A 1 x 1 mm O-ring seals a 1.01 mm piston in each cylinder of an eight-channel pipette. If the ring creeps up and down with the piston, small volumes come out wrong. We need a part that holds it still, using the spring that already presses each cylinder down.

Take the cylinder's top face as zero. The ring lies on a floor at -3.6 mm in a 2.75 mm bore, so its upper side is at about -2.6 mm. From -1.8 mm the bore widens to 3.47 mm at -0.8 mm and stays so to the top. The spring is 5 mm outside and 3.8 mm inside. Its lower end should sit at 1.3 mm and be kept central; it pushes with 3.3 to 7.8 N. The piston runs through the middle for 15 mm and must not rub.

The environment is grease, sample vapour and steam at 121 °C. We need 40,000 a year.

The spring's force has to reach the ring and not the cylinder's rim. So the nose is long enough to stand on the ring at -2.6 mm, while the flange above stays 0.3 mm clear of the cylinder. Whatever the ring's exact thickness within that gap, it is held down.

The nose is 2.67 mm across, 0.04 mm a side less than the bore. It widens to 3.33 mm in the cylinder's wider mouth, which steadies it. The flange is 5.9 mm across and 1 mm thick, and gives the 5 mm spring a whole seat at 1.3 mm. A short spigot of 3.7 mm, tapering to 3.6, centres the spring from inside.

The piston's hole is 1.12 mm at the nose, close enough to support the ring, and opens to 1.3 mm at the top.

It is moulded in PVDF, which bears steam and vapour. The mould parts at the flange.

CAD program (build123d, mm):

```python
"""Seal retainer."""

from functools import cache
from build123d import *

CYL_TOP = 36
CONE_SPRING = 37.3
GLAND = 32.4
GLAND_D = 2.75
GLAND_L = 1


def turned(*points):
    """A body of revolution about z from (radius, height) corners."""
    with BuildPart() as body:
        with BuildSketch(Plane.XZ):
            Polygon(*points, align=None)
        revolve(axis=Axis.Z)
    return body.part


@cache
def make_seal_retainer():  # its nose stands on the O-ring, so that the cone spring holds the seal still on its seat
    end, r, seat = GLAND + GLAND_L - CYL_TOP, GLAND_D / 2 - 0.04, CONE_SPRING - CYL_TOP
    return turned((0.56, end), (r, end), (r, -1.4), (r + 0.33, -0.5), (r + 0.33, 0.3), (2.95, 0.3), (2.95, seat), (1.85, seat), (1.8, seat + 1.5), (0.65, seat + 1.5))


result = make_seal_retainer()
```
